This is the fixed axle of a hub-motor wheel, at 600 a year. Along it, z runs outboard from the tyre's middle. A split clamp with a 21.1 mm bore holds it from z = -63 to -48, bears on one side of it against turning, and must also keep it from sliding. The brake, screwed to the clamp and with a 24 mm bore from z = -48 to -37, and a 25 mm shaft seal at z = -35 to -31 slide on from inboard. A 25 x 37 x 7 bearing sits at z = -18 to -11 and a 17 x 35 x 10 bearing at 22.5 to 32.5. The stator's aluminium hub, bore 22, sits from z = 2 to 18 with a 6 mm key and a circlip. The wheel brings 1,200 N in a shock and 20 N·m of motor reaction. A 7 mm cable has to get from the inboard end to the stator.

Everything but the clamp slides on from one end or the other, so the axle steps down both ways from a 28 mm collar between the inner bearing and the hub. I turn it from C45, mill the flat, keyway and lead hole, and grind the seats between centres so that both bearings run true.

The clamp lies in a 21 mm waist, whose shoulders hold the axle endwise with 0.4 mm each side. The step up to 25 mm starts at z = -36.5, 0.5 mm beyond the brake's bore. If it started right where that bore ends, an axle that slides inboard would meet the brake after 0.05 mm, before its shoulder met the clamp; now it would take 0.55 mm, and the clamp stops it at 0.4 mm. The step ends at z = -35.5, still short of the seal. A flat 9.5 mm from the axis stops it turning. The waist is also the most loaded section: 1,200 × 47.6 mm over about 840 mm³ gives 68 MPa, low for C45.

A 9 mm bore takes the cable and ends at z = 2, so the metal under the keyway stays solid. The cable's cores leave through an 8 mm cross hole in the collar. The shoulder before the outer bearing stands 0.2 mm back, so that tightening the wheel's covers can't squeeze the balls.

CAD program (build123d, mm):

```python
"""Axle."""

from build123d import *

INNER_BORE = 25
INNER_W = 7
OUTER_BORE = 17
OUTER_W = 10
INNER_BEARING_Z = -18
OUTER_BEARING_Z = 22.5
END_PLAY = 0.2
AXLE_END, AXLE_BORE, AXLE_SEAT, AXLE_COLLAR = -65.5, 9, 22, 28
STUB_D, STUB_END, STUB_PLAY, BEARING_SLIP = 24, -36.5, 0.05, 0.01  # seal and bearing pass clear over the stub, which ends 0.5 beyond the brake's bore so that the clamp stops the axle first; g6 under the standing inner rings
WAIST_D, AXLE_FLAT, WAIST_PLAY = 21, 9.5, 0.4  # the clamp's two halves, rocker and cap, lie in a waist of the stub, whose shoulders hold the axle endwise
BRAKE_Z0 = -48
LEAD_HOLE = 8
LEAD_HOLE_Z = -2.5
HUB_Z0 = 2
HUB_Z1 = 18
KEY_W = 6
KEY_L = 14
KEY_DEPTH = 3.5
KEY_Z = (HUB_Z0 + HUB_Z1) / 2
CLIP_GROOVE = 21
CLIP_SLOT = 1.3
PRESS = 0.03
LEAD_IN = 0.5
ROCKER_T = 15
WAIST_Z0, WAIST_Z1 = BRAKE_Z0 - ROCKER_T - WAIST_PLAY, BRAKE_Z0 + WAIST_PLAY
ON = (Align.CENTER, Align.CENTER, Align.MIN)
UP = (0, 0, 1)
LEFT = (0, 1, 0)


def outline(points):
    """A face through (x, y) corners; a third number rounds that corner."""
    face = Face(Wire.make_polygon([p[:2] for p in points]))
    for x, y, r in (p for p in points if len(p) == 3):
        face = face.fillet_2d(r, [face.vertices().sort_by_distance((x, y, 0))[0]])
    return face if face.normal_at().Z > 0 else -face


def turned(profile):
    """Half section in the XZ plane through (diameter, z) corners."""
    return Plane.XZ * outline([(p[0] / 2, *p[1:]) for p in profile])


def axle_section():
    stub, inner, outer, hub, c = STUB_D - STUB_PLAY, INNER_BORE - BEARING_SLIP, OUTER_BORE - BEARING_SLIP, AXLE_SEAT + PRESS, LEAD_IN
    shoulder, step, end = INNER_BEARING_Z + INNER_W, OUTER_BEARING_Z - END_PLAY, OUTER_BEARING_Z + OUTER_W
    return [(0, AXLE_END), (stub - 2 * c, AXLE_END), (stub, AXLE_END + c), (stub, WAIST_Z0), (WAIST_D, WAIST_Z0), (WAIST_D, WAIST_Z1), (stub, WAIST_Z1), (stub, STUB_END), (inner, STUB_END + 2 * c),
            (inner, shoulder), (AXLE_COLLAR, shoulder), (AXLE_COLLAR, HUB_Z0),
            (hub, HUB_Z0), (hub, HUB_Z1), (CLIP_GROOVE, HUB_Z1), (CLIP_GROOVE, HUB_Z1 + CLIP_SLOT), (hub, HUB_Z1 + CLIP_SLOT), (hub, step - c), (hub - 2 * c, step),
            (outer, step), (outer, end - c), (outer - 2 * c, end), (0, end)]


with BuildPart() as axle:
    revolve(turned(axle_section()), Axis.Z)
    with Locations((0, 0, AXLE_END)):  # the cable's bore
        Cylinder(AXLE_BORE / 2, HUB_Z0 - AXLE_END, align=ON, mode=Mode.SUBTRACT)
    with Locations(Plane((0, 0, LEAD_HOLE_Z), z_dir=LEFT)):
        Cylinder(LEAD_HOLE / 2, AXLE_COLLAR, align=ON, mode=Mode.SUBTRACT)
    with Locations((0, AXLE_FLAT, WAIST_Z0)):  # the flat that the clamp cap holds
        Box(WAIST_D, 5, WAIST_Z1 - WAIST_Z0, align=(Align.CENTER, Align.MIN, Align.MIN), mode=Mode.SUBTRACT)
    with BuildSketch(Plane((0, AXLE_SEAT / 2 - KEY_DEPTH, KEY_Z), x_dir=UP, z_dir=LEFT)):
        SlotOverall(KEY_L, KEY_W)
    extrude(amount=KEY_W, mode=Mode.SUBTRACT)

result = axle.part
```
